Under the left wing of a small aircraft hangs a thin whip aerial that plugs into a coaxial jack. The jack needs a seat in the foam.

Datum: the point where the whip's axis leaves the flat belly. The whip points forward, 49° below the level. The jack is a 3.6 mm cube centred on that axis, 4.4 mm along it from the belly (3.3 mm deep), and turned with it. Its cable leaves square to the whip, toward the fuselage, through a 2 mm ferrule. A 2.6 mm brass sleeve is soldered on there before the jack is seated. The whip's plug is 3.4 mm in diameter.

A hard rib stands 3 mm outboard of the axis. The foam is 13 mm thick here. The whip's wire bends at about 30 N mm where it leaves the plug, 3 mm outside the belly along the axis; 29 mm of it stands free. That limits the force of a knock on the wire. It gets wet. We build 300 a year.

The sleeve is already soldered on when the jack arrives, so nothing can be threaded over the cable. The seat is therefore open on the inboard side, and the jack slides in sideways until a 1 mm outer wall stops it. It is then glued.

The block is 5.8 x 10 x 7 mm. Its 5.8 mm width keeps it clear of the rib, and it sits 1.5 mm aft of the whip's exit because the jack lies behind that point. The pocket is 3.9 mm square, 0.3 mm over the jack, and turned by 49° so that jack and whip line up without shims. A 3.7 mm bore leads the plug up from the belly.

A knock at the whip's tip bends the wire at 30 / 29 = 1.0 N and brings 38 N mm to the jack's centre, 7.4 mm behind the bend. One 5 mm from the plug takes 6 N and brings 74 N mm. Across a 3.6 mm jack that is a couple of about 10 to 21 N. Even 21 N on the middle of the 1 mm outer wall, 3.9 mm wide, gives only 21 x 3.9 / 8 / 0.65 = 16 MPa, little for PA12, which bears about 45 MPa. Powder printing gives the slanted pocket and bore directly.

The part in CadQuery (millimetres):

```python
"""Aerial base. The jack slides in from the inboard side; the whip's plug meets it from below."""

import cadquery as cq

PRINT_PLAY = 0.3
GLUE = 0.1  # bond line
AERIAL_DIP = 49
AERIAL_BASE, AERIAL_BASE_AFT = (5.8, 10, 7), 1.5
JACK = 3.6
JACK_IN = 4.4
AERIAL_PLUG_D = 3.4
UP = (True, True, False)


def dipped(origin, dip):
    """A place whose z points forward, dip degrees below the level."""
    return cq.Workplane("XY", origin=origin).transformed(rotate=(90 + dip, 0, 0))


base = cq.Workplane("XY", origin=(0, AERIAL_BASE_AFT, 0)).box(*AERIAL_BASE, centered=UP)

plug = (
    dipped((0, 0, 0), AERIAL_DIP)
    .workplane(offset=-JACK_IN)
    .circle((AERIAL_PLUG_D + PRINT_PLAY) / 2)
    .extrude(2 * JACK_IN)
)
jack = (
    dipped((0, 0, 0), AERIAL_DIP)
    .workplane(offset=-JACK_IN)
    .center(JACK / 2 + GLUE - AERIAL_BASE[0] / 2, 0)
    .box(AERIAL_BASE[0], JACK + PRINT_PLAY, JACK + PRINT_PLAY)
)

result = base.cut(plug).cut(jack)
```
